The power cable of a 220 V motor enters through a small box on top of the housing. Datum: the pad's centre, y toward the rear, z up.
- Pad: 27.4 x 19 mm, with M2 threads 3.4 deep at (±11.3, ±7.1).
- Seal on the pad: a cross of 16.8 x 17 and 25.4 x 8.4 mm with a rim 1 mm wide and 1.3 high, to be squeezed to 1.
- Socket at (0, 4.6), 4.3 high. Its plug, 13 x 4.6 with a body 6.8 high, is bonded in the box and must mate as the box is pushed down; the body then ends 0.3 above the socket.
- Earth screw at (8.5, 0), 5.4 high.
- Cable: 7 mm, leaving toward -y at z = 6.3, with a crimped hexagon sleeve 8 across flats and 3.5 long, which takes pull and twist.
- Gland: M10 x 0.75 nut, 9.1 mm seal.
- Room: 19 mm high.
- IP65, flame-retardant, hot pad. 50,000 a year.

PBT-GF30 V0 insulates, resists flame and stays stiff on a hot pad. The box is moulded with one slide for the gland's neck and bore; the neck's thread is cut afterwards.

It measures 27.2 x 18.8 x 12.8 mm, and the neck makes it 25.8 mm long. The walls are 1.8 mm, but 1.5 mm beside the cut corners, and the roof is 1.4 mm. The corners are cut back 4.6 mm to a foot 2.2 mm thick. M2 x 5 screws then reach 2.8 mm into the pad, and they stay outside the sealed room. A rebate 1 mm deep in the foot presses the seal's rim.

Under the roof a nest 2.4 mm deep holds the plug in line with the socket, so pushing the box down connects the phases. Behind the front wall, a flat takes the crimped sleeve's pull and two cheeks stop it turning. The cable's pull therefore never reaches the contacts.

CAD program (CadQuery, mm):

```python
"""Terminal box."""

import math
import cadquery as cq

EDGE = 0.3  # broken edges
GLUE = 0.05
MOULD_DRAFT = 1
BOX_W, BOX_L, BOX_H, BOX_R = 27.2, 18.8, 12.8, 1.2
BOX_AT = 60.9
BOX_RECESS, BOX_FOOT = 4.6, 2.2
BOX_WALL, BOX_ROOF = 1.8, 1.4
BOX_REBATE, BOX_LEDGE = 1, 1  # the depth that the rim is squeezed to, and the width that presses it
NEST_WALL, NEST_DEPTH = 1.1, 2.4  # holds the plug under the roof
GLAND_Z = 6.3
SOCKET_AT = 65.5
SOCKET_W = 13
SOCKET_T = 4.6
GLAND_NECK_D = 11.3
GLAND_NECK = 2.4  # no mould here unscrews, so the threads are cut, and the neck stops short of the nut for the tool to run out
GLAND_THREAD = 10
GLAND_TOP = 7
CABLE_FIT = 0.2  # free in the neck and tight in the seal
ANCHOR_L = 3.5
ANCHOR_WALL = 0.5
ANCHOR_PLAY, ANCHOR_CHEEK = 0.25, 1.2  # in the seat that keeps it from turning
POWER_D = 7
CLEARANCE = {2: 2.4, 2.5: 2.9, 3: 3.4}
SOCKET_Y = SOCKET_AT - BOX_AT
BOX_SCREWS = [(sx * (BOX_W - BOX_RECESS) / 2, sy * (BOX_L - BOX_RECESS) / 2) for sx in (-1, 1) for sy in (-1, 1)]


def slope(degrees):
    return math.tan(math.radians(degrees))


def rounded(width, length, radius):
    return cq.Sketch().rect(width, length).vertices().fillet(radius)


SEAT_DRAFT = 0.6
# The gland's profiles are drawn here as (radius, distance out from the wall).
BOX_FRONT = cq.Plane(origin=(0, -BOX_L / 2, GLAND_Z), xDir=(1, 0, 0), normal=(0, 0, -1))
FRONT_SEAT = BOX_WALL + 0.2  # the wall's thickness at the anchor
CEILING = BOX_H - BOX_ROOF


def gland_neck(root):
    """Neck and thread out of the box's front, from a depth of root."""
    neck, r = GLAND_NECK_D / 2, GLAND_THREAD / 2
    outline = (
        cq.Sketch()
        .polygon([
            (0, -root),
            (neck + (root + GLAND_NECK) * slope(MOULD_DRAFT), -root),
            (neck, GLAND_NECK),
            (r, GLAND_NECK),
            (r, GLAND_TOP - EDGE),
            (r - EDGE, GLAND_TOP),
            (0, GLAND_TOP),
            (0, -root),
        ])
        .vertices(cq.selectors.NearestToPointSelector((neck, GLAND_NECK, 0)))
        .fillet(EDGE)
    )
    return cq.Workplane(BOX_FRONT).placeSketch(outline).revolve(360, (0, 0, 0), (0, 1, 0))


def gland_bore(cable, wall):
    """The cable's way through a neck and the wall behind it."""
    r, depth = (cable + CABLE_FIT) / 2, wall + 0.5
    return (
        cq.Workplane(BOX_FRONT)
        .polyline([(0, -depth), (r, -depth), (r + (depth + GLAND_TOP) * slope(0.6), GLAND_TOP), (0, GLAND_TOP)])
        .close()
        .revolve(360, (0, 0, 0), (0, 1, 0))
    )


def anchor_seat(cable, height, middle):
    """A flat and two cheeks for a cable's anchor. The flat is y = 0 at the height of the cable's middle; the room lies toward +Y."""
    gap = cable + 2 * ANCHOR_WALL + ANCHOR_PLAY
    y = -middle * slope(SEAT_DRAFT)
    seat = (
        cq.Workplane("XY", origin=(0, y - 0.75, 0))
        .placeSketch(rounded(gap + ANCHOR_CHEEK, 1.5, 0.4))
        .extrude(height, taper=-SEAT_DRAFT)
    )
    for side in (-1, 1):
        cheek = (
            cq.Workplane("XY", origin=(side * (gap + ANCHOR_CHEEK) / 2, y + ANCHOR_L / 2 - 1, 0))
            .placeSketch(rounded(ANCHOR_CHEEK, ANCHOR_L + 1, 0.4))
            .extrude(height, taper=-SEAT_DRAFT)
        )
        seat = seat.union(cheek)
    return seat


def box_plan(grow=0):
    """The room between the four recesses, grown all round."""
    return (
        cq.Sketch()
        .rect(BOX_W - 2 * BOX_RECESS - 3 + 2 * grow, BOX_L - 2 * BOX_WALL + 2 * grow)
        .rect(BOX_W - 2 * BOX_WALL + 2 * grow, BOX_L - 2 * BOX_RECESS - 3 + 2 * grow)
        .clean()
        .vertices()
        .fillet(0.8)
    )


def box_room():
    # nest for the plug
    nest_at = (0, SOCKET_Y, CEILING - NEST_DEPTH)
    plug = (
        cq.Workplane("XY", origin=nest_at)
        .placeSketch(rounded(SOCKET_W + GLUE, SOCKET_T + GLUE, 0.5))
        .extrude(NEST_DEPTH)
    )
    nest = (
        cq.Workplane("XY", origin=nest_at)
        .placeSketch(rounded(SOCKET_W + 2 * NEST_WALL, SOCKET_T + 2 * NEST_WALL, 0.5))
        .extrude(NEST_DEPTH)
        .cut(plug)
    )
    return (
        cq.Workplane("XY")
        .placeSketch(box_plan())
        .extrude(CEILING, taper=SEAT_DRAFT)
        .faces(">Z")
        .edges()
        .fillet(0.5)
        .cut(anchor_seat(POWER_D, BOX_H, GLAND_Z).translate((0, FRONT_SEAT - BOX_L / 2, 0)))
        .cut(nest)
    )


def make_terminal_box():
    box = (
        cq.Workplane("XY")
        .placeSketch(rounded(BOX_W, BOX_L, BOX_R))
        .extrude(BOX_H, taper=MOULD_DRAFT)
    )
    # recesses for the screws
    recess = (
        cq.Workplane("XY", origin=(0, 0, BOX_H))
        .placeSketch(rounded(2 * BOX_RECESS + 0.2, 2 * BOX_RECESS + 0.2, 2.2))
        .extrude(BOX_FOOT - BOX_H, taper=MOULD_DRAFT)
    )
    for sx in (-1, 1):
        for sy in (-1, 1):
            box = box.cut(recess.translate((sx * BOX_W / 2, sy * BOX_L / 2, 0)))
    rebate = cq.Workplane("XY").placeSketch(box_plan(BOX_LEDGE)).extrude(BOX_REBATE)
    screws = cq.Workplane("XY").pushPoints(BOX_SCREWS).circle(CLEARANCE[2] / 2).extrude(BOX_H)
    return (
        box.faces(">Z")
        .edges()
        .fillet(EDGE)
        .union(gland_neck(BOX_WALL / 2))
        .cut(gland_bore(POWER_D, BOX_WALL))
        .cut(box_room())
        .cut(rebate)
        .cut(screws)
    )


result = make_terminal_box()
```
